- Main structure of a palm-sized six-rotor indoor drone; every other piece hangs on it. One a year, 12 g at most.
- Datum: centre of the craft, on this part's underside; x right, y to the rear, z up.
- Six upright motor cans, 6.00 mm across, at radius 57 mm, every 60° from +x. They stay square and pull out upward.
- On its inward side each can is wedged by a rubber strip covering 70°, 1 mm thick, to be squeezed to 0.8 mm.
- A foot with an 8.5 mm rim stands under each motor and pushes up with 16 N in a hard landing.
- Electronics above and cell holder below share two M2 screws at (-14.7, -15.3) and (14.7, 15.3).
- The cell holder's walls, at x = ±9 to ±10, push up near y = 0.
- A USB plug's grip, 10.6 mm wide, comes in from the rear to y = 23.2 at this part's level.
- Motor wires pass down through the middle.
- 53 mm propellers blow down over the arms.

The part must be stiff, light and open in the middle, and only one is made. Routing it from 2 mm FR4 needs no tool of its own.

Arms 4.5 mm wide join the hub with 4 mm fillets. Where the fillet ends, the lever to the foot is 24.6 mm, so the stress is 16 × 24.6 / 3 = 131 MPa, about a third of the laminate's strength along the weave. Four of the arms lie 30° off the weave and have less in hand. Arm and motor ring cover only some 8 % of each propeller's disc.

The motor rings are 10 mm across. Their bores are reamed to 6.03 mm to keep the cans square, with a 0.3 mm countersink to start them. A pocket 0.8 mm deep over 110° squeezes the strip and leaves it room to spread.

The hub is a ring 5.5 mm wide, open for the wires. An 8 mm bar crosses it where the cell holder pushes up. At the rear a 12 mm bay admits the USB grip, and the ring detours round it, 4.6 mm wide. Lugs of 5.6 mm carry the 2.2 mm screw holes.

The part in build123d (millimetres):

```python
"""Frame."""

import math
from build123d import *

ROTOR_R = 57  # centre to each shaft, and shaft to shaft
ARMS = 6
FRAME_T = 2
HUB_D = 58
WINDOW_D = 47
ARM_W = 4.5
ARM_ROOT_FILLET = 4
INSIDE_FILLET = 2
RING_D = 10
RING_BORE, RING_LEAD_IN = 6.03, 0.3  # reamed for the 6 mm can, which it keeps square
POCKET_DEPTH, POCKET_ARC, POCKET_CORNER = 0.8, 110, 0.5  # for the wedge strip, on the arm's side of the bore
CROSS_BAR_W = 8  # ties the left arm to the right one, and bears on the cradle's walls
SCREW_X, SCREW_Y = 14.7, 15.3
SCREWS = [(-SCREW_X, -SCREW_Y), (SCREW_X, SCREW_Y)]
SCREW_HOLE = 2.2
LUG_D = 5.6
USB_BAY_W, USB_BAY_Y, USB_BAY_MOUTH = 12, 22.6, 1.5  # takes the grip of a USB Mini-B plug, 10.6 x 8.5
BRIDGE_W = 4.6  # the ring goes round that bay, under the socket
CAN_D = 6


def strip_pocket():
    """A curved slot beside a motor's bore, toward -x; the bore opens its inner side."""
    with BuildSketch() as pocket:
        with BuildLine():
            outer = CenterArc((0, 0), CAN_D / 2 + POCKET_DEPTH, 180 - POCKET_ARC / 2, POCKET_ARC)
            inner = CenterArc((0, 0), CAN_D / 2 - POCKET_DEPTH, 180 - POCKET_ARC / 2, POCKET_ARC)
            Line(outer @ 0, inner @ 0)
            Line(outer @ 1, inner @ 1)
        make_face()
        fillet(pocket.vertices(), POCKET_CORNER)
    return pocket.sketch


def routed_frame():
    """The frame as it leaves the router, before the motors' bores are drilled."""
    def corners(inner, outer):
        """The upright edges between two distances from the centre."""
        return [e for e in frame.edges().filter_by(Axis.Z) if inner < math.hypot(e.center().X, e.center().Y) < outer and abs(e.center().Y) > 1]

    pocket = strip_pocket()
    with BuildPart() as frame:
        with BuildSketch():
            Circle(HUB_D / 2)
            with PolarLocations(ROTOR_R / 2, ARMS):
                Rectangle(ROTOR_R, ARM_W)
            with PolarLocations(ROTOR_R, ARMS):
                Circle(RING_D / 2)
        extrude(amount=FRAME_T)
        fillet(corners(HUB_D / 2 - 0.1, HUB_D / 2 + 0.1), ARM_ROOT_FILLET)
        fillet(corners(ROTOR_R - RING_D / 2, ROTOR_R), INSIDE_FILLET)
        with BuildSketch(), Locations((0, USB_BAY_Y + HUB_D / 4)):
            RectangleRounded(USB_BAY_W, HUB_D / 2, INSIDE_FILLET)
        extrude(amount=FRAME_T, mode=Mode.SUBTRACT)
        fillet(frame.edges().filter_by(Axis.Z).sort_by_distance((0, HUB_D / 2 + USB_BAY_W, 0))[:2], USB_BAY_MOUTH)
        with BuildSketch():
            Circle(WINDOW_D / 2)
            with Locations((0, USB_BAY_Y - BRIDGE_W + HUB_D / 4)):
                RectangleRounded(USB_BAY_W + 2 * BRIDGE_W, HUB_D / 2, INSIDE_FILLET + BRIDGE_W, mode=Mode.SUBTRACT)
            Rectangle(HUB_D, CROSS_BAR_W, mode=Mode.SUBTRACT)
            with Locations(*SCREWS):
                Circle(LUG_D / 2, mode=Mode.SUBTRACT)
        extrude(amount=FRAME_T, mode=Mode.SUBTRACT)
        fillet(corners(WINDOW_D / 2 - 0.01, WINDOW_D / 2 + 0.01), INSIDE_FILLET)
        with BuildSketch(), PolarLocations(ROTOR_R, ARMS):
            add(pocket)
        extrude(amount=FRAME_T, mode=Mode.SUBTRACT)
        with Locations((0, 0, FRAME_T)), Locations(*SCREWS):
            Hole(SCREW_HOLE / 2)
    return frame.part


with BuildPart() as frame:
    add(routed_frame())
    with Locations((0, 0, FRAME_T)), PolarLocations(ROTOR_R, ARMS):
        CounterSinkHole(RING_BORE / 2, RING_BORE / 2 + RING_LEAD_IN, counter_sink_angle=90)

result = frame.part
```
